- Sits on the front face of a servo motor's stator and carries the coil heads clear of the iron.
- Datum: that face; heights point away from the stack.
- Stack: 12 teeth, 3.4 mm wide, every 30°; bore 26.3 mm, which the rotor must pass. Holes of 1.6 mm at R21.7, at 0°, 150° and 210°.
- Slot liners stand 3 mm high and reach out to R21.5.
- Coils: 0.355 mm wire, one to a tooth, between R15.5 and R20.9, 3 mm thick over the head.
- Wedges up to 4.1 mm wide slide into the slots from this side after winding, between R14.1 and R15.4.
- Housing bore 47 mm; a bearing hub begins at 11 mm.
- 400 V, 155 °C, resin impregnation.
- 3,000 a year.

Wire pulled round a steel edge would lose its enamel, so every tooth gets a moulded pad to turn on. The pads are 4 mm high, which lifts the wire 1 mm over the liners' ends, and their edges are rounded to 0.75 mm, twice the wire's thickness.

An outer wall and twelve inner posts keep the coils in place. Both are 8.5 mm high, 1.5 mm more than the coil heads. The wall runs from 43.2 to 45.8 mm across, outside the liners and 0.6 mm inside the housing. The posts are as wide as the teeth, so the ways between them stay open for the wedges, and they begin at R13.3, outside the bore.

Three pegs of 1.4 mm fit the stack's uneven holes, so it goes on one way only.

PPS-GF40 bears the heat and fills these thin walls. The mould parts at the face on the stack, with 0.8° of draft on all but the pegs. These are drawn straight, and need the same draft, down to 1.33 mm at their tips, before the mould is cut.

The model, in CadQuery:

```python
"""End insulator. At the front. The coils lie over its pads, between the posts and the outer wall; the wedges go in between the posts."""

import math
import cadquery as cq

TEETH = 12
TOOTH_WIDTH = 3.4
TOOTH_ANGLE = 360 / TEETH
PEG_TEETH = (0, 5, 7)
PEG_R = 21.7
PEG_D = 1.4
PEG_LENGTH = 2.5
LINER_OVERHANG = 3
INSULATOR_D, INSULATOR_WALL_D, INSULATOR_HEIGHT, MOULD_DRAFT = 45.8, 43.2, 8.5, 0.8
PAD_HEIGHT, PAD_EDGE_R = LINER_OVERHANG + 1, 0.75
POST_FROM = 13.3
COIL_FROM = 15.5
COIL_PIN_X = 14.4


def tan(degrees):
    return math.tan(math.radians(degrees))


def polar(radius, degrees):
    return radius * math.cos(math.radians(degrees)), radius * math.sin(math.radians(degrees))


PEGS = [polar(PEG_R, tooth * TOOTH_ANGLE) for tooth in PEG_TEETH]


def coil_bed(wall_height):
    """The outer wall, a pad on each tooth, and three pegs. Origin: the middle of the face on the stack."""
    lean = wall_height * tan(MOULD_DRAFT)
    outside, inside = INSULATOR_D / 2, INSULATOR_WALL_D / 2
    foot, top = TOOTH_WIDTH / 2, TOOTH_WIDTH / 2 - PAD_HEIGHT * tan(MOULD_DRAFT)
    pad = (
        cq.Workplane("YZ")
        .workplane(offset=COIL_PIN_X)
        .polyline([(-foot, 0), (foot, 0), (top, PAD_HEIGHT), (-top, PAD_HEIGHT)])
        .close()
        .extrude(inside + 0.5 - COIL_PIN_X)
        .edges("|X and >Z")
        .fillet(PAD_EDGE_R)
    )
    bed = (
        cq.Workplane("XZ")
        .polyline([(inside, 0), (outside, 0), (outside - lean, wall_height), (inside + lean, wall_height)])
        .close()
        .revolve(360, (0, 0, 0), (0, 1, 0))
    )
    for tooth in range(TEETH):
        bed = bed.union(pad.rotate((0, 0, 0), (0, 0, 1), tooth * TOOTH_ANGLE))
    pegs = cq.Workplane("XY").pushPoints(PEGS).circle(PEG_D / 2).extrude(-PEG_LENGTH)
    return bed.union(pegs)


posts = (
    cq.Workplane("XY")
    .polarArray((POST_FROM + COIL_FROM) / 2, 0, 360, TEETH)
    .rect(COIL_FROM - POST_FROM, TOOTH_WIDTH)
    .extrude(INSULATOR_HEIGHT, taper=MOULD_DRAFT)
)

result = coil_bed(INSULATOR_HEIGHT).union(posts)
```
